One shaft carries a press's flywheel and clutch and drives its main gear, at 420 rpm and up to 18 kN m. Measured outward from the bed's near face, it needs seats for a shrunk pinion (bore 150 mm, pitch diameter 312 mm) from 30 to 230 mm, a 22228 bearing from 676 to 744, two 6224 bearings of the free-running flywheel at 900 to 940 and 1,080 to 1,120, and a clutch hub of 110 mm bore from 1,120 to 1,340; inward, a 22228 from 0 to 68 locates it and a 6224 sits from 960 to 1,000, with 170 mm openings between them, while a cover of 166 mm bore at 0 to 15 outward keeps gear spray out. Air for the clutch enters the outer end by a G3/4 rotary union and leaves sideways 60 mm from that end; build rate is 20 a year.

Everything is threaded on from the two ends, so the diameters fall both ways from a 165 mm collar. Pinion and locating bearing butt on its two sides, and it turns in the cover's bore with a gap of 0.5 mm.

The shaft is turned from heat-treated 42CrMo4 bar, 2,342 mm long, and ground on its seats. The pinion seat is 0.08 mm over size for the shrink fit, the bearing seats 0.03 mm.

The clutch end is the weakest in torsion: under its keyway 100 mm remain, and 16 x 18 kN m / (π x 100³) gives 92 N/mm². At the pinion, 18 kN m / 0.156 m makes 115 kN at the teeth, 123 kN with their 20 degree slant. Between the bearings on either side that bends the shaft with 15.7 kN m, or 61 N/mm² on the 138 mm under the key.

An 18 mm bore, 70 mm deep, and a 16 mm cross hole lead the air to the clutch. The clutch's key reaches past them, but the cross hole leaves on the opposite side, and only about a quarter of the torque has entered there.

That key is 28 x 16 mm and 200 mm long, centred in the hub. 18 kN m / 55 mm makes 327 kN, and on the 62 x 6 mm that a 90 mm key bears on in the hub this would be 880 N/mm², where C45 yields at about 400. The clutch seat is 0.05 mm over size and its grip helps, but that depends on how the bought hub is bored. On its 172 x 6 mm the 200 mm key bears 317 N/mm² even without the grip.

The part in build123d (millimetres):

```python
"""Pinion shaft, along y. The bed's near face is at y = -540, and outward is toward -y, where the clutch end is at y = -1880."""

import math
from build123d import *

TIGHT = 0.05
SHRUNK = 0.08
RING_SEAT = 0.03
G34 = 26.44
BED_OUT = 540
ADD, CUT = Mode.ADD, Mode.SUBTRACT
AXES = {"X": Vector(1, 0, 0), "Y": Vector(0, 1, 0), "Z": Vector(0, 0, 1)}
KEYS = {28: (8, 7, 4), 35: (10, 8, 5), 45: (14, 9, 5.5), 50: (14, 9, 5.5), 60: (18, 11, 7), 80: (22, 14, 9), 90: (22, 14, 9), 100: (28, 16, 10),
        110: (28, 16, 10), 120: (32, 18, 11), 150: (36, 20, 12), 200: (45, 25, 15)}  # DIN 6885: width, height, depth in the shaft


def point(axis, along, u=0, v=0):
    """Across X, u and v are y and z; across Y, x and z; across Z, x and y."""
    return {"X": (along, u, v), "Y": (u, along, v), "Z": (u, v, along)}[axis]


def facing(way, x=0, y=0, z=0):
    """A place whose own z points that way."""
    return Location((x, y, z), {"+X": (0, 90, 90), "-X": (0, -90, -90), "+Y": (-90, 0, 180), "-Y": (90, 0, 0), "+Z": (0, 0, 0), "-Z": (180, 0, 0)}[way])


def polar(r, angle, about=(0, 0)):
    return about[0] + r * math.cos(math.radians(angle)), about[1] + r * math.sin(math.radians(angle))


def bearing_of(a, b):
    return math.degrees(math.atan2(b[1] - a[1], b[0] - a[0]))


def path(corners, closed=False):
    """Lines through corners (u, v) or (u, v, radius)."""
    runs = []
    for k, c in enumerate(corners):
        p, r = c[:2], c[2] if len(c) > 2 else 0
        if r:
            back, on = bearing_of(p, corners[k - 1]), bearing_of(p, corners[(k + 1) % len(corners)])
            half = ((on - back + 180) % 360 - 180) / 2
            leg = r / abs(math.tan(math.radians(half)))
            runs.append((polar(leg, back, p), polar(math.hypot(leg, r) - r, back + half, p), polar(leg, on, p)))
        else:
            runs.append((p,))
    with BuildLine() as line:
        for k, run in enumerate(runs):
            if (k or closed) and math.dist(runs[k - 1][-1], run[0]) > 1e-6:
                Line(runs[k - 1][-1], run[0])
            if len(run) == 3:
                ThreePointArc(*run)
    return line.wire()


def boss(axis, a, b, d, *at, mode=ADD):
    with Locations(*[facing("+" + axis, *point(axis, (a + b) / 2, *p)) for p in at or [(0, 0)]]):
        Cylinder(d / 2, abs(b - a), mode=mode)


def bore(axis, a, b, d, *at):
    boss(axis, a, b, d, *at, mode=CUT)


def spin(axis, corners, mode=ADD):
    """Revolves corners (along, radius) about the axis."""
    with BuildSketch({"X": Plane.XY, "Y": Plane.YZ, "Z": Plane.ZX}[axis]) as sketch:
        add(Face(path(corners, True)))
    revolve(sketch.sketch, Axis((0, 0, 0), AXES[axis]), mode=mode)


def turned(axis, start, *steps, hole=0, edge=1, mouth=None, root=0):
    """Steps (diameter, where it ends) in rising order, with both mouths and the outer corners chamfered, except where the diameter steps by 2.5 edges or less; root is the radius at the shoulders."""
    mouth = mouth or edge
    corners = [(start + mouth, hole / 2), (start, hole / 2 + mouth)] if hole else [(start, 0)]
    for k, (d, end) in enumerate(steps):
        before, after = steps[k - 1][0] if k else 0, steps[k + 1][0] if k + 1 < len(steps) else 0
        corners += [(start, d / 2 - edge), (start + edge, d / 2)] if d - before > 2.5 * edge else [(start, d / 2, root if before > d else 0)]
        corners += [(end - edge, d / 2), (end, d / 2 - edge)] if d - after > 2.5 * edge else [(end, d / 2, root if after > d else 0)]
        start = end
    spin(axis, corners + ([(start, hole / 2 + mouth), (start - mouth, hole / 2)] if hole else [(start, 0)]))


def key_place(axis, along, d, angle=90):
    """The middle of a key seat's floor: its x along the shaft, its z outward."""
    return Plane(point(axis, along, *polar(d / 2 - KEYS[d][2], angle)), AXES[axis], point(axis, 0, *polar(1, angle))).location


def key_seat(axis, along, d, length, angle=90):
    with BuildSketch(Plane(key_place(axis, along, d, angle))) as seat:
        SlotOverall(length, KEYS[d][0])
    extrude(seat.sketch, KEYS[d][1], mode=CUT)


PINION_Y, PEDESTAL_Y, HUB_Y, CLUTCH_Y = (-770, -570), -1250, (-1660, -1440), -1880
FAR_BEARING_Y = 420
SHAFT_BODY = 135
PINION_STEPS = [(110 + TIGHT, HUB_Y[0]), (120 + RING_SEAT, HUB_Y[1]), (SHAFT_BODY, PEDESTAL_Y - 34), (140 + RING_SEAT, PEDESTAL_Y + 34), (148, PINION_Y[0]),
                (150 + SHRUNK, PINION_Y[1]), (165, -BED_OUT), (140 + RING_SEAT, 68 - BED_OUT), (SHAFT_BODY, FAR_BEARING_Y), (120 + RING_SEAT, FAR_BEARING_Y + 42)]
PINION_KEYS = [(sum(PINION_Y) / 2, 150, 180), ((CLUTCH_Y + HUB_Y[0]) / 2, 110, 200)]
CLUTCH_AIR = (18, 16)  # along the shaft, and across it

with BuildPart() as shaft:
    turned("Y", CLUTCH_Y, *PINION_STEPS, edge=1.5)
    for seat in PINION_KEYS:
        key_seat("Y", *seat)
    bore("Y", CLUTCH_Y, CLUTCH_Y + 28, G34)  # for the rotary union
    bore("Y", CLUTCH_Y, CLUTCH_Y + 70, CLUTCH_AIR[0])
    bore("Z", -55, 0, CLUTCH_AIR[1], (0, CLUTCH_Y + 60))  # air to the clutch

result = shaft.part
```
